- Guides one spring of a buffer that catches a catapult's carriage if its arrest rope falls short.
- Datum: front face of the guide bush, measured rearward along the rod.
- The bush has an 8.1 mm bore. The bracket behind it has an 8.6 mm hole, and its rear face is at 13 mm.
- The spring fills 13 to 81 mm when fitted; it is 12.3 mm inside and goes solid at about 34 mm long.
- A tie plate 5 mm thick, with a 6.6 mm hole, sits at 81 mm. Behind it a rubber pad has an M6 thread 13 mm deep.
- In front, an M6 washer (1.6 mm) and locknut (up to 8 mm) hold the preload.
- Travel is 28 mm forward. It must end before the spring is solid.
- Spring force reaches about 375 N; the carriage may arrive at 5 m/s.
- Outdoors, unlubricated. 800 a year.

A rod that slides in a plastic bush outdoors should be smooth and should not rust, so it is turned from drawn 303 bar.

The front 41 mm is 8 mm in diameter: 13 mm through bush and bracket, plus the 28 mm stroke. Behind it the body grows to 11 mm. That step cannot enter the bracket's 8.6 mm hole, so it ends the stroke with the spring still 40 mm long, 6 mm short of solid. The 11 mm body also keeps the spring straight, with 1.3 mm of play across its bore.

The body ends at 81 mm in a shoulder for the tie plate. An M6 end of 13 mm passes the 5 mm plate and leaves 8 mm in the pad. The front M6 end is 10 mm long, enough for washer and locknut. A small chamfer at the front of the 8 mm part eases it into the bush.

The part in build123d (millimetres):

```python
"""Side rod."""

from build123d import *

BUFFER_STROKE = 28
BRACKET_Y = 86
BRACKET_T = 10
BUSH_T = 3
ROD_D = 8
ROD_BODY_D = 11
ROD_NUT_END = 10
ROD_PAD_END = 13
SIDE_SPRING = dict(wire=2.6, outer=17.5, active_coils=11, free_length=70, fitted_length=68)
TIE_Y = BRACKET_Y + BRACKET_T + SIDE_SPRING["fitted_length"]


def turned(outline):
    """A round piece from its half section, as (radius, z)."""
    with BuildPart() as piece:
        with BuildSketch(Plane.XZ) as half:
            Polygon(*outline, align=None)
        revolve(half.sketch, Axis.Z)
    return piece.part


SIDE_ROD = (BUSH_T + BRACKET_T + BUFFER_STROKE, TIE_Y - BRACKET_Y + BUSH_T)


def buffer_rod(step, long):
    """The step ends the stroke before the spring is solid. M6 at both ends."""
    c, r, body = 0.6, ROD_D / 2, ROD_BODY_D / 2
    return turned([(0, -ROD_NUT_END), (3 - c, -ROD_NUT_END), (3, c - ROD_NUT_END), (3, 0), (r - 0.3, 0), (r, 0.3), (r, step), (body, step), (body, long),
                   (3, long), (3, long + ROD_PAD_END - c), (3 - c, long + ROD_PAD_END), (0, long + ROD_PAD_END)])


result = buffer_rod(*SIDE_ROD)
```
